- Needed: 3,000 a year, for the front wheels of a hand-pushed pallet truck.
- Job: carry the load quietly over smooth concrete without marking it.
- Datum: the wheel's middle plane and axis. The axle runs 35 mm above the floor.
- Hub: steel, 58 mm in diameter and 74 mm wide. It has two grooves round it, each 1.5 mm deep, from 7 to 13 mm either side of the middle plane.
- Side plates stand 39 mm from the middle plane on both sides.
- Load: 1.8 kN at walking pace; up to 3.6 kN for a moment on an uneven floor.
- Side forces come from steering. The tyre must not creep off the hub.

Axle height and hub leave a ring only 6 mm thick, which has to carry up to 3.6 kN and stay on under side load. I mould it in TPU straight onto the steel hub. The material flows into both grooves, and the two ribs that form there lock the tyre sideways as well as the bond does.

The mould parts at the middle plane. From there the tread falls from 70 mm to 68.8 mm in diameter towards each side, which is the draft that lets both mould halves pull off. It also makes the wheel touch first at its middle.

The last 2 mm at each edge are bevelled down to 66.5 mm, so no sharp lip catches on a sill. The tyre is as wide as the hub, 74 mm, and keeps 2 mm clear of each side plate.

The model, in CadQuery:

```python
"""Tyre."""

import cadquery as cq

WHEEL_D = 70
WHEEL_W = 74
HUB_D = 58

HUB_FACE = [(HUB_D, WHEEL_W / 2), (HUB_D, 13), (HUB_D - 3, 13), (HUB_D - 3, 7), (HUB_D, 7)]  # a groove keys the tyre

end = WHEEL_W / 2
half = [(WHEEL_D - 1.2, end - 2), (WHEEL_D - 3.5, end), *HUB_FACE]

# (diameter, z) corners
profile = [(WHEEL_D, 0), *half, *[(d, -z) for d, z in reversed(half)]]

result = (
    cq.Workplane("XZ")
    .polyline([(d / 2, z) for d, z in profile])
    .close()
    .revolve(360, (0, 0, 0), (0, 1, 0))
)
```
